- Job: cover five indicator lamps on top of a floor robot and bring their light to the surface as five separate dots. Unlit, the panel should look dark.
- Datum: floor under the robot's centre; x right, y ahead, z up.
- Seat: a recess in the top shell, x 58.4 to 69.4, 52.7 long and centred on y = 45. Its left side has round ends of 11.1 radius about y = 45 ± 15.25; its right side is straight.
- A ledge 1 wide runs round the recess at z 69.2. The surrounding rim ends at z 71.2.
- Lamps: on a board whose top is at z 61, at x 64.7 and y 25.6, 35.3, 45, 54.7 and 64.4. Keep 1.5 above the board free for them.
- Use: wiping, fingers, household cleaners.
- 60,000 a year.

The lamps lie 8 mm below the ledge, so a plain window would let their light spread into one blur. I mould five light pipes on the lens's underside. Each is 2.6 mm thick at its root and 6.7 mm long, and ends 1.5 mm above the board, over its own lamp.

Tinted polycarbonate hides the board when the lamps are off, and stands knocks. The tint must stay light, though: the lamps shine through pipe and plate, 6.7 + 1.9 = 8.6 mm of it. A tint that passes half the light through the plate alone passes 0.5^(8.6 / 1.9) = 4% of theirs. Room light crosses the plate twice, so only a quarter of what the board reflects comes back. I specify that tint and no darker, and the lamps must be bright enough to show at 4%. Injection moulding makes window and pipes in one piece, with 1 degree of draft on the pipes so that they leave the core.

The plate is 1.9 mm thick and has 0.05 mm of play all round, close enough to centre it while glue sets on the ledge. Its face ends at z 71.1, 0.1 mm below the rim, which guards its edge. Cloths and fingers still rub the face, as it is 11 mm wide. Bare polycarbonate scratches, and cleaners with ammonia or strong alkali craze it, so I have the face and the edge sprayed with a clear UV-cured acrylic hard coat, about 0.01 mm thick, before the lens is glued in. It takes the rubbing and keeps the cleaners off the polycarbonate, also where they creep into the gap round the plate. With it, 0.04 mm of play is left all round, and the face lies 0.09 mm below the rim. The underside stays bare for the glue.

The part in CadQuery (millimetres):

```python
"""Panel lens, of tinted polycarbonate. Its face and edge get a clear hard coat of 0.01, which isn't drawn."""

import cadquery as cq

DRAFT = 1
DECK_TOP = 68.5
PLATE_TOP = 71
PANEL = (69.5, 45)
PANEL_L = 55.5
PANEL_W = 25
PANEL_SPLIT = 70.8
LAMP_PITCH = 9.7
LAMP_X = 64.7
KEY_BOARD_TOP = 61

LAMPS = [(LAMP_X, PANEL[1] + k * LAMP_PITCH) for k in range(-2, 3)]

INSET = 1.4 + 0.05
LENS_BOTTOM = DECK_TOP + 0.7
LENS_T = PLATE_TOP + 0.1 - LENS_BOTTOM

base = cq.Workplane("XY", origin=(0, 0, LENS_BOTTOM))

# The panel's outline, cut off at the split
split_side = (
    base.center(PANEL_SPLIT - INSET - PANEL_W / 2, PANEL[1])
    .rect(PANEL_W, 2 * PANEL_L)
    .extrude(LENS_T, taper=DRAFT)
)
lens = (
    base.center(*PANEL)
    .slot2D(PANEL_L - 2 * INSET, PANEL_W - 2 * INSET, 90)
    .extrude(LENS_T, taper=DRAFT)
    .intersect(split_side)
)

# light pipes
pipes = (
    base.pushPoints(LAMPS)
    .circle(2.6 / 2)
    .extrude(KEY_BOARD_TOP + 1.5 - LENS_BOTTOM, taper=DRAFT)
)

result = lens.union(pipes)
```
